- Inside a robot joint, it holds the rotor's front bearing and keeps the reducer's grease out of the motor.
- Heights run along the axis from the joint's front seam.
- Reducer, in front: rear face at 34 mm, 110 mm across, with a 90 mm bore. A thin steel diaphragm inside it ends at 31.3 mm and must not be touched. The reducer's middle is open round the rotor's shaft, 52 mm across and as far forward as 23 mm.
- Motor case, behind: front face at 37 mm, bore 85.05 mm. The motor's coils begin at 40.5 mm.
- Bearing 30 x 42 x 7 mm, front face at 32 mm, bonded in.
- Lip seal, 40 mm outside and 5 mm wide, in front of the bearing.
- Twelve M4 screws on a 102 mm circle pass through and clamp the stack.
- The rotor must run true to the motor case. 450 a year.

This is a disc with everything on one axis, so it is turned from 6061 bar in two chuckings and then drilled. The bearing seat, 42.02 mm, and the pilot for the motor case, 85.03 mm, both open to the rear. They can be cut in the same chucking, which is what keeps rotor and stator concentric.

In front, an 89.98 mm pilot centres the reducer. Its face stops at 31.6 mm, 0.3 mm clear of the diaphragm. A 48 mm boss reaches forward to 25.5 mm to house the seal. A 1.5 mm lip between seal and bearing gives each a stop.

The clamped flange is 3 mm thick and 109.6 mm across, with twelve 4.5 mm holes. The web inside it is 7.4 mm thick and ends at 39 mm, 1.5 mm before the coils.

The model, in FreeCAD:

```python
"""Large bearing carrier."""

import math
import FreeCAD as App
import Part
from FreeCAD import Vector

LEAD_IN = 0.5
GLUE = 0.05
CLOSE_FIT = 0.02
DIAPHRAGM = 0.3
CLEARANCE = {2.5: 2.9, 3: 3.4, 4: 4.5, 5: 5.5, 6: 6.6, 8: 9}


class JointSize:
    """One size of joint. z runs along its axis from the turning seam to the cap, x along the branch."""

    def __init__(self, screw, reducer_d, reducer_screws, rollers, hat, bearing, seal, carrier_end, motor):
        self.screw = screw
        self.reducer_d = reducer_d
        self.reducer_screws = reducer_screws  # count, circle, length
        self.rollers = rollers  # bore, race, from z, to z
        self.hat = hat  # bore of the flexspline's flange, its rear face
        self.bearing = bearing  # bore, outside, width
        self.seal = seal  # outside, width
        self.carrier_end = carrier_end
        self.motor = motor  # outside, stator bore, rotor bore, bare rim, end winding

        self.front_bearing = carrier_end + 2 - bearing[2]
        self.seal_z = self.front_bearing - 1.5 - seal[1]
        self.pilot_z = rollers[3] + 2 * DIAPHRAGM


LARGE = JointSize(screw=4, reducer_d=110, reducer_screws=(12, 102, 40), rollers=(68, 93, 12, 31), hat=(90, 34),
                  bearing=(30, 42, 7), seal=(40, 5), carrier_end=37, motor=(85, 63, 51, 2.2, 5.5))


def corners(points):
    """A turned outline, (r, z, chamfer), with its chamfers worked in: (r, z)."""
    points = [(*p, 0)[:3] for p in points]
    out = []
    for before, (r, z, c), after in zip(points[-1:] + points, points, points[1:] + points[:1]):
        if c:
            for q in (before, after):
                d = math.dist(q[:2], (r, z))
                out.append((r + c * (q[0] - r) / d, z + c * (q[1] - z) / d))
        else:
            out.append((r, z))
    return out


def section(points):
    way = [Vector(r, 0, z) for r, z in corners(points)]
    return Part.Face(Part.makePolygon(way + way[:1]))


def circle_of(count, pcd, z=0, start=0):
    """Places on a bolt circle."""
    angles = [math.radians(start + 360 * k / count) for k in range(count)]
    return [Vector(pcd / 2 * math.cos(a), pcd / 2 * math.sin(a), z) for a in angles]


def reducer_screws(j, z):
    return circle_of(*j.reducer_screws[:2], z, start=180 / j.reducer_screws[0])


def carrier_outline(j):
    """Bearing carrier: holds the lip seal and the front bearing inside the flexspline's hat"""
    seal, seat, lip, boss = j.seal[0] / 2, (j.bearing[1] + 0.02) / 2, j.bearing[1] / 2 - 0.3 * j.bearing[2], j.bearing[1] / 2 + 3
    hat, flange, pilot, rear = (j.hat[0] - CLOSE_FIT) / 2, j.reducer_d / 2 - 0.2, (j.motor[0] + GLUE - CLOSE_FIT) / 2, j.carrier_end + 2
    return [(seal, j.seal_z, LEAD_IN), (boss, j.seal_z, LEAD_IN), (boss, j.pilot_z), (hat, j.pilot_z, 0.3), (hat, j.hat[1]), (flange, j.hat[1], 0.3), (flange, j.carrier_end, 0.3),
            (pilot, j.carrier_end), (pilot, rear, LEAD_IN), (seat, rear, LEAD_IN), (seat, j.front_bearing), (lip, j.front_bearing), (lip, j.seal_z + j.seal[1]), (seal, j.seal_z + j.seal[1])]


j = LARGE

carrier = section(carrier_outline(j)).revolve(Vector(0, 0, 0), Vector(0, 0, 1), 360)
holes = [Part.makeCylinder(CLEARANCE[j.screw] / 2, j.carrier_end - j.hat[1], place)
         for place in reducer_screws(j, j.hat[1])]
carrier = carrier.cut(holes)

result = carrier
Part.show(result)
```
